When pressure reverses in our resist filter, the pleats try to burst outward. We need a sleeve around them that takes 2 bar at 20 °C and otherwise lets the feed through freely.

From one end as datum, it spans 0 to 113 mm between two end caps, 58 mm in diameter, and is fused to both. Each cap has a ring of melt 1.5 mm high, reaching out to 52.8 mm diameter, which must fit inside the sleeve. The pleats' outer folds lie at 51.2 mm diameter, and the sleeve is pushed on over them.

The housing's bore is 61 mm at its narrowest beside the sleeve, and its ribs close in to 58.7 mm at the ends. At least 143 mm² must stay open between sleeve and bore. Liquids are photoresist, PGMEA and ethyl lactate. Yearly need: 50,000.

PP withstands the solvents and fuses to the end caps. At 57 mm outside, the sleeve leaves 2 mm to the narrowest bore, or about 370 mm² before the ribs take their share, well over the 143 asked.

The wall is nominally 2 mm. Eleven rows of windows, 5 mm high at 9.55 mm pitch, leave hoops 4.55 mm high. At 2 bar a hoop carries 0.2 × 26.7 × 9.55 = 51 N on 8.6 mm², about 6 MPa, which PP takes easily at 20 °C. Eight ribs, 4 mm wide, tie the hoops together.

Injection moulding with four slides forms all the windows, each drafted 2° along its slide. The bore is drafted from both ends and still clears the folds by 0.3 mm in the middle. Its 24 flats give the slides a face to shut on, so no flash points at the membrane. At each end the bore flares by 0.6 mm over 1.5 mm to gather the pleats.

The model, in CadQuery:

```python
"""Cage."""

from math import cos, radians, sin, sqrt, tan
import cadquery as cq

SLEEVE_DRAFT = 0.6  # degrees, in the bore
SHORT_DRAFT = 2  # degrees, on the windows
PACK_L = 113
CAGE_R, CAGE_WALL = 28.5, 2
CAGE_ROWS, CAGE_WINDOW_H = 11, 5
RIB_W, RIM_H, BORE_FLATS = 4, 4, 24
ENTRY, ENTRY_L = 0.6, 1.5  # lead-in for the pleats, at each end of the bore


def lean(height, angle=SHORT_DRAFT):
    return height * tan(radians(angle))


def sleeve_bore(radius, flare):
    """A bore drafted from both ends. It has narrow flats, on which the window slides shut without flash."""
    half = [(0, radius + flare), (ENTRY_L, radius - lean(ENTRY_L, SLEEVE_DRAFT))]
    middle = (PACK_L / 2, radius - lean(PACK_L / 2, SLEEVE_DRAFT))
    half_flat = radians(180 / BORE_FLATS)
    corners = [(2 * i + 1) * half_flat for i in range(BORE_FLATS)]
    sections = []
    for z, r in (*half, middle, *[(PACK_L - z, r) for z, r in half[::-1]]):
        corner_r = r / cos(half_flat)
        points = [cq.Vector(corner_r * cos(a), corner_r * sin(a), z) for a in corners]
        sections.append(cq.Wire.makePolygon(points, close=True))
    return cq.Workplane(obj=cq.Solid.makeLoft(sections, True))


radius = CAGE_R
wall = CAGE_WALL
rows = CAGE_ROWS
window_h = CAGE_WINDOW_H
flare = ENTRY

# the room between a rib on the slide's middle and the next, on its edge
room = (
    cq.Workplane("XY")
    .polyline([
        (radius / 2, RIB_W / 2 + lean(radius / 2)),
        (radius, RIB_W / 2),
        *[(x, x - RIB_W / sqrt(2)) for x in (radius, radius / 2)],
    ])
    .close()
    .extrude(PACK_L)
    .mirror("XZ", union=True)
)
windows = (
    cq.Workplane("ZY", origin=(radius, 0, PACK_L / 2))
    .rarray((PACK_L - 2 * RIM_H) / rows, 1, rows, 1)
    .rect(window_h, 2 * radius)
    .extrude(radius / 2, taper=SHORT_DRAFT)
    .intersect(room)
)

tube = cq.Workplane("XY").circle(radius).extrude(PACK_L).cut(sleeve_bore(radius - wall, flare))
for angle in (0, 90, 180, 270):
    tube = tube.cut(windows.rotate((0, 0, 0), (0, 0, 1), angle))

result = tube
```
